Design the block that is cylinder and frame of an air slide. Datum: the bore axis at the front face.

- Piston: 16 mm bore, 20.5 mm travel, fitted from the front; seal 16.4 mm outside.
- End closures: 18 mm flanges, 4.9 and 3.4 mm thick, on steps 8.6 and 46.9 mm back; O-rings 18.5 mm outside, DIN 472 rings.
- Guides: at 23 mm each side, 15 mm bushings from 2.3 to 36.3 mm back, DIN 472 rings; 8 mm rods pass out at the rear.
- Air: M5 ports on top and one side for each chamber, entering the bore 10.5 and 45.5 mm back; a 2.5 mm ball, pressed in, closes any drilling left open at the rear face.
- Mounting: M4 from above or M5 from below on 24 x 24, first pair 5 mm back, 3 mm pins 24 apart midway; four M5 at the rear on 56 x 22.
- Two 4 mm round switches, 22 mm long, sense the piston's magnet.

10 bar, proof 15. 10,000 a year.

At 10,000 a year an extrusion die pays: the profile brings switch grooves, T-slots, lightening channels and three rough bores, and only the ends, bores and holes are machined. 6063-T6 extrudes well and takes the hard anodising that the piston runs on. The section is 64 x 30 mm.

The switches are longer than the travel between their sensing points, so they lie in separate grooves. The M4 holes leave 1.35 mm to the bushing seats and 0.7 mm to the front closure's ring groove.

The rear side port sits 34.5 mm back, clear of the M5 thread in that corner, and a lengthwise drilling from the rear face links it to the top port; the ball, 0.05 mm tight in its seat, closes the open end. A 16.8 mm relief, 12 mm deep, lets the piston seal pass the front air hole untouched. Each closure seat has two 20 degree lead-ins opening to 18.66 mm, because the O-ring swells again in the ring groove. Beside one guide's ring groove only 0.65 mm of wall remains.

The part in CadQuery (millimetres):

```python
"""Body. Origin: where the piston's axis leaves the front face."""

from math import cos, radians, sin, tan
import cadquery as cq

BORE = 16
STROKE = 20
GUIDE_Y = 23
EDGE_BREAK = 0.3
M5, M5_PITCH, M5_DRILL, M5_MOUTH = 5, 0.8, 4.2, 5.4
DRILL_POINT = 140
SEAL_LEAD_ANGLE = 30
BODY_W, BODY_L, BODY_H = 64, 53, 30
TOP = BODY_H / 2
SIDE = BODY_W / 2
DIE_R = 0.4  # least corner radius of the extrusion
CHANNEL = (-21.5, 9, 4, 4.5)  # middle, width at the top, width at the floor, depth
VEE = (11.5, 7, 1.5, 4.2)
MARK_GROOVE = (27.5, 3, 1.5, 0.7)
RELIEF_Y, RELIEF_DEPTH = -13.5, 0.3  # the middle of the top lies below the mounting lands
NOTCH_Z, NOTCH_ANGLE = 9, 30  # flanks of the two notches beside the guide boss
BOSS_R, BOSS_FLAT_Y = 9, 31.5
SWITCH_Y, SWITCH_Z = 4.5, 12.1
SWITCH_GROOVE_D, SWITCH_MOUTH = 4.4, 3.2  # round groove for 4 mm cylinder switches
TSLOT_Y = 19
TSLOT_NECK, TSLOT_LIP = 4.4, 2.5  # T-slot for ISO 4017 M4 bolts
TSLOT_W, TSLOT_H, TSLOT_ROOF = 7.4, 3.7, 0.5
CORNER_Y, CORNER_Z, CORNER_HOLE_D = 28, 11, 3
OPEN_CORNERS = [(-CORNER_Y, CORNER_Z), (-CORNER_Y, -CORNER_Z), (CORNER_Y, -CORNER_Z)]
ROUGH_BORE_D, ROUGH_GUIDE_D = 15, 13  # as extruded
RING_GROOVE_W = 1.1
SEAT_D, SEAT_GROOVE_D = 18, 19  # DIN 472 18x1
GUIDE_SEAT_D, GUIDE_GROOVE_D = 15, 15.7  # DIN 472 15x1; H7 seat of the LM8S bushings
FRONT_RING_DEPTH, GUIDE_RING_DEPTH = 2.5, 1.1
REAR_RING_DEPTH = 1.5  # the edge margin of DIN 472
SEAT_PLAY = 0.1  # between a ring's groove and what it retains, so that the ring always springs in
COLLAR_FLANGE = 4.9
COVER_FLANGE = 3.4
BUSHING_L, BUSHINGS = 17, 2  # two LM8S in line carry the tilting moment of each rod
FRONT_SEAT_DEPTH = FRONT_RING_DEPTH + RING_GROOVE_W + SEAT_PLAY + COLLAR_FLANGE
REAR_SEAT_DEPTH = REAR_RING_DEPTH + RING_GROOVE_W + SEAT_PLAY + COVER_FLANGE
GUIDE_SEAT_DEPTH = GUIDE_RING_DEPTH + RING_GROOVE_W + SEAT_PLAY + BUSHINGS * BUSHING_L
MOUTH_LEAD = 0.5  # length of the lead-in at the seats of the bushings
ORING_LEAD, ORING_LEAD_ANGLE, ORING_LEAD_R = 0.9, 20, 1  # ISO 3601-2 lead-in, wider than the O-ring and rounded into its seat
HONED_D = BORE + 0.03  # honed to Ra 0.2; 16 H9 and Ra 0.4 when anodised
PORT_RELIEF_D, PORT_RELIEF_DEPTH = 16.8, 12  # the front air drilling opens here, clear of the piston seal on its way in
BORE_LEAD = 0.6  # lead-in for the piston seal, behind that relief
MOUNT_X, MOUNT_PITCH = -5, 24
MOUNT_HOLES = [(MOUNT_X - row * MOUNT_PITCH, side * MOUNT_PITCH / 2) for row, side in ((0, -1), (0, 1), (1, 1), (1, -1))]
MOUNT_D, MOUNT_CBORE_D, MOUNT_CBORE_DEPTH = 4.3, 8, 4.5  # for ISO 4762 M4
MOUNT_THREAD_DEPTH = 10  # M5 from below
REAR_THREAD_DEPTH, REAR_DRILL_DEPTH = 12, 13.5
DOWEL_D, DOWEL_SLOT_L, DOWEL_Y = 3.02, 3.5, 12  # 3 H9 when coated, for ISO 2338 3 mm pins
DOWEL_X = MOUNT_X - MOUNT_PITCH / 2
DOWEL_DEPTH, DOWEL_DRILL_D, DOWEL_DRILL_DEPTH, DOWEL_SLOT_DEPTH = 6, 2.8, 6.6, 3
FRONT_PORT_X = -10.5
REAR_TOP_PORT_X = -BODY_L + 7.5
REAR_SIDE_PORT_X = -14.5 - STROKE  # ahead of the mounting thread in that corner
TOP_PORT_Y = 19
SIDE_PORT_Z = 10.3  # leaves 0.96 of wall over the seat of the bushings
TOP_PORTS_X = (FRONT_PORT_X, REAR_TOP_PORT_X)
SIDE_PORTS_X = (FRONT_PORT_X, REAR_SIDE_PORT_X)
PORT_FULL_THREAD = 4.5  # M5 x 0.8 ports to ISO 16030; each takes a plug or an elbow
TAP_LEAD = 1.5 * M5_PITCH  # of a bottoming tap, form E
PORT_THREAD = PORT_FULL_THREAD + TAP_LEAD  # with its run-out
PORT_DRILL = PORT_THREAD + 1.5 * M5_PITCH
AIR_D = 1.8  # air drillings
CROSS_DEPTH = SIDE - TOP_PORT_Y + 1  # side port to the line of the top ports
LONG_DEPTH = BODY_L + REAR_SIDE_PORT_X + 1.2  # rear face to the rear side port
SLANT_Y, SLANT_ANGLE, SLANT_DEPTH = 20.3, 40, 21  # top port down into the bore
BALL_SEAT_D = 2.45
BALL_SEAT_DEPTH = 3
BALL_DRILL_D = 2.3
BALL_DRILL_DEPTH = 3.6


def taper(length, angle=SEAL_LEAD_ANGLE):
    """Radial size of a lead-in of that length."""
    return length * tan(radians(angle))


def closed(points):
    """The points with the first one repeated at the end."""
    return [*points, points[0]]


def turned(outline):
    """The solid that a half section of (radius, z) points sweeps about Z."""
    return cq.Workplane("XZ").polyline(outline).close().revolve(360, (0, 0, 0), (0, 1, 0))


def drilled(d, depth, mouth=0, thread=None):
    """A blind hole below z = 0 that ends in the drill's point; thread: (diameter, depth) of a wider first part."""
    wide, deep = thread or (d, 0)
    wall = [(mouth / 2, 0), (wide / 2, (wide - mouth) / 2)] if mouth else [(wide / 2, 0)]
    if thread:
        wall += [(wide / 2, -deep), (d / 2, -deep)]
    return turned([(0, 0), *wall, (d / 2, -depth), (0, -depth - d / 2 / tan(radians(DRILL_POINT / 2)))])


def ring_seat(d, depth, ring_depth, groove_d):
    """A seat below z = 0 with its lead-in and the groove of its retaining ring."""
    r, groove_end = d / 2, ring_depth + RING_GROOVE_W
    return turned([(0, 0), (r + taper(MOUTH_LEAD), 0), (r, -MOUTH_LEAD), (r, -ring_depth), (groove_d / 2, -ring_depth),
                   (groove_d / 2, -groove_end), (r, -groove_end), (r, -depth), (0, -depth)])


def sealed_seat(depth, ring_depth):
    """The seat of collar or head cover below z = 0. The O-ring swells again in the retaining ring's groove, so it is led in twice."""
    r, groove, groove_end = SEAT_D / 2, SEAT_GROOVE_D / 2, ring_depth + RING_GROOVE_W
    entry = r + taper(ORING_LEAD, ORING_LEAD_ANGLE)
    throats = [(r, -ORING_LEAD), (r, -groove_end - ORING_LEAD)]
    outline = [(0, 0), (entry, 0), throats[0], (r, -ring_depth), (groove, -ring_depth), (groove, -groove_end),
               (entry, -groove_end), throats[1], (r, -depth), (0, -depth)]
    first, second = (cq.selectors.NearestToPointSelector((x, z, 0)) for x, z in throats)
    section = cq.Sketch().polygon(closed(outline)).vertices(first + second).fillet(ORING_LEAD_R).reset()
    return cq.Workplane("XZ").placeSketch(section).revolve(360, (0, 0, 0), (0, 1, 0))


def channel_points(middle, top_w, floor_w, depth):
    """A channel with sloping flanks in the body's top, from +Y to -Y."""
    return [(middle + top_w / 2, TOP), (middle + floor_w / 2, TOP - depth), (middle - floor_w / 2, TOP - depth), (middle - top_w / 2, TOP)]


def body_section():
    """The extruded profile, as (y, z) about the piston's axis."""
    notch_depth = SIDE - GUIDE_Y
    notch_root = NOTCH_Z - notch_depth * tan(radians(NOTCH_ANGLE))
    slot_top = TSLOT_LIP + TSLOT_H
    boss = cq.Sketch().push([(-GUIDE_Y, 0)]).circle(BOSS_R).reset().rect(2 * BOSS_FLAT_Y, BODY_H, mode="i")
    # notches round the guide boss
    notches = (
        cq.Sketch()
        .polygon(closed([(-SIDE, -NOTCH_Z), (-GUIDE_Y, -notch_root), (-GUIDE_Y, notch_root), (-SIDE, NOTCH_Z)]))
        .face(boss, mode="s")
    )
    section = cq.Sketch().rect(BODY_W, BODY_H).face(notches, mode="s")
    # lightening channels and the relief between the mounting lands
    for channel in (CHANNEL, VEE, MARK_GROOVE):
        section = section.polygon(closed(channel_points(*channel)), mode="s")
    relief = [(RELIEF_Y - RELIEF_DEPTH, TOP), (RELIEF_Y, TOP - RELIEF_DEPTH), (VEE[0], TOP - RELIEF_DEPTH), (VEE[0], TOP)]
    section = section.polygon(closed(relief), mode="s")
    # switch grooves, above and below
    section = (
        section.rarray(2 * SWITCH_Y, 2 * SWITCH_Z, 2, 2)
        .circle(SWITCH_GROOVE_D / 2, mode="s")
        .reset()
        .rarray(2 * SWITCH_Y, BODY_H, 2, 2)
        .rect(SWITCH_MOUTH, 2 * (TOP - SWITCH_Z), mode="s")
        .reset()
    )
    # T-slots
    half = [(TSLOT_NECK / 2, 0), (TSLOT_NECK / 2, TSLOT_LIP), (TSLOT_W / 2, TSLOT_LIP), (TSLOT_W / 2, slot_top)]
    slot = [*half, (0, slot_top + TSLOT_ROOF), *[(-y, z) for y, z in half[::-1]]]
    section = section.push([(-TSLOT_Y, -TOP), (TSLOT_Y, -TOP)]).polygon(closed(slot), mode="s").reset()
    section = section.clean().vertices().fillet(DIE_R).reset()
    # rough bores and corner holes
    return (
        section.circle(ROUGH_BORE_D / 2, mode="s")
        .push([(-GUIDE_Y, 0), (GUIDE_Y, 0)])
        .circle(ROUGH_GUIDE_D / 2, mode="s")
        .reset()
        .push(OPEN_CORNERS)
        .circle(CORNER_HOLE_D / 2, mode="s")
        .reset()
    )


def placed(tool, plane, points=((0, 0),)):
    """The tool at each of the points of a plane, with its Z along the plane's normal."""
    return cq.Workplane(plane).pushPoints(points).eachpoint(lambda loc: tool.val().moved(loc), True)


slant = (0, sin(radians(SLANT_ANGLE)), cos(radians(SLANT_ANGLE)))
front = cq.Plane((0, 0, 0), (0, 1, 0), (1, 0, 0))
rear = cq.Plane((-BODY_L, 0, 0), (0, 1, 0), (-1, 0, 0))
top = cq.Plane((0, 0, TOP), (1, 0, 0), (0, 0, 1))
underside = cq.Plane((0, 0, -TOP), (1, 0, 0), (0, 0, -1))
port_side = cq.Plane((0, SIDE, SIDE_PORT_Z), (1, 0, 0), (0, 1, 0))
slant_plane = cq.Plane((0, SLANT_Y, TOP), (1, 0, 0), slant)

piston_bore = turned([(0, 0), (PORT_RELIEF_D / 2, 0), (PORT_RELIEF_D / 2, -PORT_RELIEF_DEPTH), (HONED_D / 2 + taper(BORE_LEAD), -PORT_RELIEF_DEPTH),
                      (HONED_D / 2, -PORT_RELIEF_DEPTH - BORE_LEAD), (HONED_D / 2, -BODY_L), (0, -BODY_L)])
collar_seat = sealed_seat(FRONT_SEAT_DEPTH, FRONT_RING_DEPTH)
cover_seat = sealed_seat(REAR_SEAT_DEPTH, REAR_RING_DEPTH)
bushing_seat = ring_seat(GUIDE_SEAT_D, GUIDE_SEAT_DEPTH, GUIDE_RING_DEPTH, GUIDE_GROOVE_D)
mount_hole = turned([(0, 0), (MOUNT_CBORE_D / 2, 0), (MOUNT_CBORE_D / 2, -MOUNT_CBORE_DEPTH), (MOUNT_D / 2 + EDGE_BREAK, -MOUNT_CBORE_DEPTH),
                     (MOUNT_D / 2, -MOUNT_CBORE_DEPTH - EDGE_BREAK), (MOUNT_D / 2, -BODY_H), (0, -BODY_H)])
mount_thread = drilled(M5_DRILL, MOUNT_THREAD_DEPTH + 1, M5_MOUTH, (M5, MOUNT_THREAD_DEPTH))
rear_thread = drilled(M5_DRILL, REAR_DRILL_DEPTH, M5_MOUTH, (M5, REAR_THREAD_DEPTH))
port = drilled(M5_DRILL, PORT_DRILL, M5_MOUTH, (M5, PORT_THREAD))
dowel_hole = drilled(DOWEL_DRILL_D, DOWEL_DRILL_DEPTH, DOWEL_D + 2 * EDGE_BREAK, (DOWEL_D, DOWEL_DEPTH))
ball_seat = drilled(BALL_DRILL_D, BALL_DRILL_DEPTH, BALL_SEAT_D + 2 * EDGE_BREAK, (BALL_SEAT_D, BALL_SEAT_DEPTH))
cross_drilling, long_drilling, slant_drilling = (drilled(AIR_D, depth) for depth in (CROSS_DEPTH, LONG_DEPTH, SLANT_DEPTH))

body = cq.Workplane("YZ").placeSketch(body_section()).extrude(-BODY_L)
# the three bores
body = (
    body.cut(placed(piston_bore, front))
    .cut(placed(collar_seat, front))
    .cut(placed(bushing_seat, front, [(-GUIDE_Y, 0), (GUIDE_Y, 0)]))
)
# rear face: cover seat and four mounting threads
corners = [(y, z) for y in (-CORNER_Y, CORNER_Y) for z in (-CORNER_Z, CORNER_Z)]
body = body.cut(placed(cover_seat, rear)).cut(placed(rear_thread, rear, corners))
# four through holes, counterbored from above and tapped from below
body = body.cut(placed(mount_hole, top, MOUNT_HOLES)).cut(placed(mount_thread, underside, MOUNT_HOLES))
# dowel hole and slot
dowel_slot = (
    cq.Workplane(underside)
    .pushPoints([(DOWEL_X, DOWEL_Y)])
    .slot2D(DOWEL_SLOT_L, DOWEL_D, 90)
    .extrude(-DOWEL_SLOT_DEPTH)
)
body = body.cut(placed(dowel_hole, underside, [(DOWEL_X, -DOWEL_Y)])).cut(dowel_slot)
# ports and air drillings
top_ports = [(x, TOP_PORT_Y) for x in TOP_PORTS_X]
side_ports = [(x, 0) for x in SIDE_PORTS_X]
ball = [(TOP_PORT_Y, -SIDE_PORT_Z)]  # the rear plane's y points down
body = (
    body.cut(placed(port, top, top_ports))
    .cut(placed(port, port_side, side_ports))
    .cut(placed(cross_drilling, port_side, side_ports))
    .cut(placed(ball_seat, rear, ball))
    .cut(placed(long_drilling, rear, ball))
    .cut(placed(slant_drilling, slant_plane, [(x, 0) for x in TOP_PORTS_X]))
)

result = body
```
